- Job: carries the output torque of a robot joint's strain wave gear into the next arm link, and lets the joint's leads through its middle.
- Datum: the link's face, z = 0, z toward the gear.
- Link: 40 H7 bore; twelve M5 threads on a 56 mm circle, first at 15°; a 3 mm pin at 0° on the same circle, 3.5 mm proud.
- Output bearing: inner ring 44 mm bore, from z = 4 to 19, with matching holes for the M5 screws. Its outer ring, from 75.5 mm diameter outward, doesn't turn with the hub.
- Flexspline: boss 40 mm across, seated at z = 20 on a 0.2 mm friction shim; eight M6 x 20 screws on a 30 mm circle, with 8 mm of their length above the seat.
- Flexspline's retainer: 20 mm spigot, down to z = 17.
- Cable liner: 11.7 mm outside, with a 14.7 x 0.8 mm flare under that spigot. A rubber bush 21 mm across and 8 mm long, squeezed to 20 mm by its bore, grips the leads at the link's end.
- Torque: 204 N m peak. Grease on the gear's side.
- 1,500 a year.

Everything here is round and must share one axis, so the hub is turned, then drilled. A 4 mm flange, 72 mm across, is clamped between bearing and link, and stays clear of the ring that doesn't turn with it. Twelve M5 at 7 N m pull about 7 kN each: 12 × 7,000 × 0.15 × 0.028 = 353 N m of grip against 204.

The flexspline's eight M6 at 18 N m pull 15 kN each, which needs a friction of 0.11 to hold 204 N m. Grease could bring a plain joint down to that, hence the shim. Those screws engage 12 mm, twice their diameter, and 7075-T6 gives strong threads. They are blind from the gear's side.

The 44 mm boss centres the bearing, and a 39.96 mm pilot, 3 mm long, centres the hub in the link. The 20 mm bore takes spigot and bush. Between them a land 1.5 mm thick, bored 12 mm, carries the liner's flare.

The model, in CadQuery:

```python
"""Large output hub."""

import math
import cadquery as cq

link_bore, link_pcd, link_n, link_m, dowel = 40, 56, 12, 5, 3  # face for the neighbour
hub_d, hub_z, hub_boss, hub_top = 72, 4, 44, 20  # output hub
cup_bore, cup_pcd, cup_n, cup_m, cup_screw, retainer_top = 20, 30, 8, 6, 20, 28  # flexspline's boss
tube_bore = 12
FIT = 0.04
EASY = 0.1
FLARE_T = 0.8
LAND = 1.5
PILOT = 3
LEAD_IN = 0.5
CLEAR = {2: 2.4, 2.5: 2.9, 3: 3.4, 4: 4.5, 5: 5.5, 6: 6.6, 8: 9}
PITCH = {2: 0.4, 2.5: 0.45, 3: 0.5, 4: 0.7, 5: 0.8, 6: 1, 8: 1.25}
CORE = {2: 1.6, 2.5: 2.05, 3: 2.5, 4: 3.3, 5: 4.2, 6: 5, 8: 6.8}


def half_section(*corners):
    """The sketch of a turned piece, from corners (diameter, z) or (diameter, z, chamfer)."""
    points, out = [cq.Vector(c[0] / 2, c[1]) for c in corners], []
    for k, (corner, p) in enumerate(zip(corners, points)):
        sides = (points[k - 1], points[(k + 1) % len(points)])
        out += [p + (q - p).normalized() * corner[2] for q in sides] if any(corner[2:]) else [p]
    return cq.Workplane("XZ").polyline([(p.x, p.y) for p in out]).close()


def drill_depth(m, thread):
    return thread + round(3 * PITCH[m] * 2 + 0.5) / 2


land = hub_top - PILOT - FLARE_T
cup_thread = cup_screw - (retainer_top - hub_top) + 1.5

flange_face = cq.Workplane("XY", origin=(0, 0, hub_z))
boss_face = cq.Workplane("XY", origin=(0, 0, hub_top))

result = (
    half_section((cup_bore, -PILOT, LEAD_IN), (link_bore - FIT, -PILOT, LEAD_IN), (link_bore - FIT, 0), (hub_d, 0, 0.3), (hub_d, hub_z, 0.3),
                 (hub_boss, hub_z), (hub_boss, hub_top, 0.3), (cup_bore, hub_top, 0.3),
                 (cup_bore, land), (tube_bore, land, 0.3), (tube_bore, land - LAND, LEAD_IN), (cup_bore, land - LAND))
    .revolve(360, (0, 0, 0), (0, 1, 0))
    .copyWorkplane(flange_face)
    .polarArray(link_pcd / 2, 180 / link_n, 360, link_n)
    .hole(CLEAR[link_m], hub_z)
    .copyWorkplane(flange_face)
    .pushPoints([(link_pcd / 2, 0)])
    .hole(dowel + EASY, hub_z)
    .copyWorkplane(boss_face)
    .polarArray(cup_pcd / 2, 180 / cup_n, 360, cup_n)
    .hole(cup_m, cup_thread)
    .copyWorkplane(boss_face)
    .polarArray(cup_pcd / 2, 180 / cup_n, 360, cup_n)
    .hole(CORE[cup_m], drill_depth(cup_m, cup_thread))
)
```
